The mains switch and breakers of an air shower are worked from an aisle, through the machine's outer wall. Design the recess that surrounds them. Datum: the wall's outer face and the middle of the switch row.

- Four devices side by side, 137 wide in all. Their fronts are 45 high; the shoulders with live terminals lie 48.5 behind the wall face.
- The switch knob reaches to 8.5 behind the face and must be turned by hand.
- Wall opening 222 x 142, with M6 threads in the wall on 244 x 100.
- Terminals covered; no gap above 5 mm.
- Nothing more than 5 mm proud of the wall.
- It comes off with a tool, from the aisle.
- Indoors; 120 a year.

The terminals decide the depth. I put the recess floor 47 behind the wall face, which leaves 1.5 mm to the shoulders and lets only the device fronts through. Their window is 139 x 47, 1 mm clear all round.

It is a folded tray of 1.0 mm 304, 220 x 140 outside, so it drops into the opening with 1 mm to spare on each side. Inside, a hand has about 40 mm beside the end device and 46 above and below the row.

A rim 22 wide turns outward and lies on the wall, 1 mm proud. Four 6.6 holes in it take the M6 screws, so the pan comes off from the aisle. The corners are relieved for folding and stay open by less than 4 mm, within the 5 allowed. At 120 a year a drawn pan would not repay its tool.

The model, in build123d:

```python
"""Switch pan. A recess in the outer wall. The fronts of main switch and breakers stand through its floor, which covers their terminals.
The origin is on the back of the floor, in the middle of the switch row; z points out to the aisle, and the wall's outer face is at z = 47."""

from build123d import *

SHEET = 1
FLANGE = 20
GAP = 2
SWITCH_PAN = (220, 140, 47)
SWITCH_PAN_SCREWS = (244, 100)
SWITCHGEAR = {  # width, height, depth, height of the nose, depth of the shoulders, terminals in a row
    "Earth terminal": (5.2, 47.7, 42, 33, 31.5, 1),
    "Earth block": (27, 47.7, 42, 33, 31.5, 6),
    "Isolator": (48, 68, 56, 45, 44, 4),
    "Fan breaker": (53.4, 85, 68, 45, 44, 3),
    "Door breaker": (17.8, 85, 68, 45, 44, 2),
    "Control breaker": (17.8, 85, 68, 45, 44, 2),
    "Power supply": (40, 125, 113, 110, 100, 4),
    "Safety relay": (45, 100, 115, 80, 95, 8),
    "Controller": (110, 100, 70, 60, 55, 16),
    "Contactor": (45, 58, 73, 35, 51, 5),
    "Overload relay": (45, 70, 73, 40, 51, 5),
    "Terminal": (31.2, 47.7, 42, 33, 31.5, 6),
    "Rail end clamp": (6, 45, 28, 45, 20, 0),
}
SWITCH_ROW = ["Rail end clamp", "Door breaker", "Fan breaker", "Control breaker", "Isolator", "Earth terminal", "Rail end clamp"]
CLEAR = {3: 3.4, 4: 4.5, 5: 5.5, 6: 6.6, 8: 9, 10: 11}
Z = Vector(0, 0, 1)
CUT = Mode.SUBTRACT


def corners(size, x=0, y=0):
    return [(x + a * size[0] / 2, y + b * size[1] / 2) for a in (-1, 1) for b in (-1, 1)]


def block(xs, ys, zs, mode=Mode.ADD):
    with Locations(tuple(sum(span) / 2 for span in (xs, ys, zs))):
        Box(*(abs(b - a) for a, b in (xs, ys, zs)), mode=mode)


def rod(d, z0, z1, places=((0, 0),), mode=Mode.ADD):
    with Locations(*places):
        with Locations((0, 0, (z0 + z1) / 2)):
            Cylinder(d / 2, abs(z1 - z0), mode=mode)


def holes(d, places, reach=4):
    """Holes that reach so far to both sides of their places."""
    rod(d, -reach, reach, places, CUT)


def slab(size, z0, z1, r=0, places=((0, 0),), mode=Mode.ADD, taper=0):
    with BuildSketch(Plane.XY.offset(z0)) as outline:
        with Locations(*places):
            RectangleRounded(size[0], size[1], r) if r else Rectangle(size[0], size[1])
    extrude(outline.sketch, z1 - z0, taper=taper, mode=mode)


def folded(plane, points, t, radius=None):
    """The section of bent sheet: points run along one face, and the metal lies to their left."""
    face = [Vector(p) for p in points]
    ways = [(b - a).normalized() for a, b in zip(face, face[1:])]
    lefts = [Z.cross(w) for w in ways]
    back = [p + (a + b) * (t / (1 + a.dot(b))) for p, a, b in zip(face, lefts[:1] + lefts, lefts + lefts[-1:])]
    with BuildSketch(plane) as section:
        Polygon(*face, *back[::-1], align=None)
        for k in range(1, len(face) - 1):
            inner, outer = (back[k], face[k]) if ways[k - 1].cross(ways[k]).Z > 0 else (face[k], back[k])
            fillet(section.vertices().sort_by_distance(inner)[0], radius or t)
            fillet(section.vertices().sort_by_distance(outer)[0], (radius or t) + t)
    return section.sketch


def flange(a, b, height, t, rim=0):
    """Folds a flange up (or down, if height is negative) from the edge a to b; the flat lies left of it, its outer face on z = 0. A rim turns outward."""
    along = Vector(b) - Vector(a)
    out = along.normalized().cross(Z)
    plane = Plane(origin=a, x_dir=out, z_dir=out.cross(Z * height))
    section = [(-t, 0), (2 * t, 0), (2 * t, abs(height)), *([(2 * t + rim, abs(height))] if rim else [])]
    extrude(folded(plane, section, t), along.length, dir=along.normalized())


def tray(w, h, depth, t=SHEET, relief=SHEET / 2, rim=0):
    """A sheet with its face on z = 0 and four flanges; the corners are relieved."""
    x, y = w / 2 - 2 * t, h / 2 - 2 * t
    block((-x, x), (-y, y), (0, t))
    for s in (-1, 1):
        flange((s * x, s * (relief - y)), (s * x, s * (y - relief)), depth, t, rim)
        flange((s * (x - relief), s * y), (s * (relief - x), s * y), depth, t, rim)


with BuildPart() as piece:
    tray(*SWITCH_PAN, rim=FLANGE + 2 * SHEET)
    slab((sum(SWITCHGEAR[kind][0] for kind in SWITCH_ROW[1:-2]) + GAP, SWITCHGEAR["Isolator"][3] + GAP), -1, 2, 1, mode=CUT)  # DIN 43880
    holes(CLEAR[6], [(x, y, SWITCH_PAN[2]) for x, y in corners(SWITCH_PAN_SCREWS)])

result = piece.part
```
